- Job: brace a hinge plate that hangs under the cross beam of a dredging robot's chassis, and hold one bolt of the front bulkhead.
- Datum: the inside corner between the beam's flat underside and the hinge plate's inner face. It joins both, flush with the beam's front edge.
- The bulkhead, a 6 mm plate, lies on its front. Its M8 × 14 bolt, with a 1.6 mm washer, sits 15.8 mm inward and 10 mm down.
- The hinge pin is 57 mm down. Its keeper, 16 mm in radius, lies on the hinge plate's inner face.
- A suction hose passes from 55 mm inward.
- Load: 1.65 kN sideways at the pin, half the robot's weight, when it turns against an obstacle.
- Under silty water; 60 a year.

The pin's side load bends the hinge plate about the beam: 1,650 N × 57 mm = 94 N·m. A flat plate set across that bend is stiff where the hinge plate is not, so I laser-cut one from 8 mm 304 and weld it into the corner.

It reaches 40 mm along the beam, short of the hose. Its section there is 8 × 40² / 6 = 2,130 mm³, which gives 44 MPa at the beam even if the hinge plate helps with nothing. It runs 34 mm down the hinge plate, where only 1,650 N × 23 mm = 38 N·m is left for that plate alone, and stops 7 mm above the pin's keeper.

The free corner is cut off at a slant, since little load passes there. The two corners of the slant are rounded by 4 mm.

The bulkhead's bolt screws straight into the plate. After washer and bulkhead it has 6.4 mm left, which the 8 mm thickness takes in full, so no nut is needed behind. The thread is tapped in a jig after cutting.

The part in FreeCAD (millimetres):

```python
"""Beam gusset. x runs outward from the robot's middle, y up from the ground, and z through the plate: the brief's corner lies at x = 150.8, y = 162."""

import FreeCAD as App
import Part
from FreeCAD import Vector

SIDES = (1, -1)
BEAM = (60, 20)
BEAM_TOP = 182
BEAM_LOW = BEAM_TOP - BEAM[1]
BULKHEAD_BOLTS = [(s * 135, 152) for s in SIDES]
ARM_A = 161
CHEEK_T = 8
THRUST_WASHER, HINGE_PLAY = (20.2, 36, 2), 0.2  # between the hinge plate and the arm that turns on its pin: the washer's bore, outside and thickness, and the play left beside it
HINGE_PLATE_A = ARM_A - HINGE_PLAY - THRUST_WASHER[2] - CHEEK_T


def outline(points, t):
    """A plate through the points; a third number rounds that corner."""
    corners = [Vector(p[0], p[1], 0) for p in points]
    plate = Part.Face(Part.makePolygon(corners + corners[:1])).extrude(Vector(0, 0, t))
    for x, y, size in (p for p in points if len(p) > 2):
        middle = Vector(x, y, t / 2)
        plate = plate.makeFillet(size, [e for e in plate.Edges if e.CenterOfMass.distanceToPoint(middle) < 0.01])
    return plate


BEAM_GUSSET_HOLES = BULKHEAD_BOLTS[:1]

gusset = outline([(HINGE_PLATE_A, BEAM_LOW), (HINGE_PLATE_A - 40, BEAM_LOW), (HINGE_PLATE_A - 40, BEAM_LOW - 10, 4), (HINGE_PLATE_A - 12, BEAM_LOW - 34, 4), (HINGE_PLATE_A, BEAM_LOW - 34)], CHEEK_T)
for x, y in BEAM_GUSSET_HOLES:
    gusset = gusset.cut(Part.makeCylinder(8 / 2, CHEEK_T + 2, Vector(x, y, -1)))

result = gusset
Part.show(result)
```
